A model rock crawler's frame has two 3 mm side plates, 66 mm apart between their inner faces. This bar ties them together at the tail and carries the tops of both rear shocks.

- Each plate has a blind socket in its inner face, 4.7 mm across and 0.8 mm deep, with a 3.2 mm hole behind it.
- An M3 screw comes through each plate and reaches 6.8 mm past the socket's floor.
- A rough landing puts 136 N across one screw, 9.7 mm outside the socket's floor.
- Used outdoors, in mud and splashes.
- 100 a year.

The bar has to hold the plates apart, locate in their sockets and give each shock screw a thread. I turn it from 6061-T6 rod.

Its length is 66 + 2 x 0.8 = 67.6 mm, so it stands on both socket floors. At 4.6 mm across it has 0.1 mm of play and drops in by hand. Each end is tapped M3 for 9 mm and drilled to 10.5 mm. That takes the 6.8 mm of screw with room to spare and leaves the middle solid.

The landing bends the end by 136 x 9.7 = 1.3 N m. Round the thread the section modulus is 7.8 mm³, so the stress is about 170 MPa, against a yield of 276. The 0.8 mm wall there is the limit: a shock load of some 220 N would start to bend it. Small chamfers guide the ends into the sockets.

The model, in CadQuery:

```python
"""Tail bar."""

import cadquery as cq

CAB_W = 66
TAIL_BAR_D = 4.6
SPACER_THREAD = 9
BAR_SOCKET = 0.8


def tapped_end(body, end, d=3, pitch=0.5, depth=SPACER_THREAD):
    """A blind tapped hole that opens toward way, drilled three pitches deeper than its thread."""
    return body.faces(end).workplane().cboreHole(d - pitch, d, depth, depth + 3 * pitch)


def make_spacer(d, length):
    spacer = (
        cq.Workplane("XY")
        .circle(d / 2)
        .extrude(length / 2, both=True)
        .faces("<Z or >Z")
        .edges()
        .chamfer(0.2)
    )
    for end in ("<Z", ">Z"):
        spacer = tapped_end(spacer, end)
    return spacer


result = make_spacer(TAIL_BAR_D, CAB_W + 2 * BAR_SOCKET)
```
